A small slip ring turns with a camera's neck, and its fixed stub, 4 mm thick, has to be kept from turning with it; this piece does that, inside a dry housing, 40 a year. The stub stands on the neck's axis and ends 4 mm beyond the neck, and a post with an M3 thread stands 20 mm to the side and 8 mm up from that axis, its end face 2.1 mm beyond the end of the neck. The neck runs in plain bushes, with 0.03 mm of play across and 0.1 mm along. Only the friction of the ring loads it, and the ring's thin wires leave along the axis.

The load is next to nothing, so the stay only has to bridge √(20² + 8²) = 21.5 mm between stub and post. A flat strip of 1.5 mm 5052 sheet does it, cut by laser with its two holes drilled.

It is 8 mm wide with round ends. Lying on the post, it fills 2.1 to 3.6 mm beyond the neck. So it clears the turning end by 2.1 mm, and the stub still passes through it by 0.4 mm.

The hole for the stub is 4.1 mm, room for a film of glue, which stops the turning without a clamp on such a small part. The other is 3.4 mm for an M3 screw. The screw mustn't clamp the stay: the neck shifts in its bushes, and a stay held fast at both ends would push the slip ring's bearings each time. So the screw is set in threadlocker a quarter turn short of tight, which leaves 0.5 / 4 = 0.125 mm under its head, and the hole's play of 0.2 mm all round lets the stay follow the stub. That costs about 1° of free turn, which does no harm. The gap only lets the stay lift off the post, so the glue must set with the stay lying on the post and the neck drawn out toward the camera, to the end of its play. From there the neck can only lift the stay, by 0.1 of the 0.125 mm, and the stub still passes through it by at least 0.4 - 0.1 = 0.3 mm.

The model, in CadQuery:

```python
"""Slip ring stay. It lies on z = 0, the post's end face, 2.1 mm beyond the neck; the neck's axis is Z, and X points to the post."""

import math
import cadquery as cq

STAY_AT = (20, 8)
STAY_T = 1.5
STAY_STUB = 4
CLEARANCE = {2: 2.4, 2.5: 2.9, 3: 3.4, 4: 4.5, 5: 5.5, 6: 6.6}

reach = math.hypot(*STAY_AT)
stay = (
    cq.Workplane("XY")
    .center(reach / 2, 0)
    .slot2D(reach + 8, 8)
    .extrude(STAY_T)
)
stay = (
    stay.cut(cq.Workplane("XY").circle((STAY_STUB + 0.1) / 2).extrude(STAY_T))
    .cut(cq.Workplane("XY").center(reach, 0).circle(CLEARANCE[3] / 2).extrude(STAY_T))
)

result = stay
```
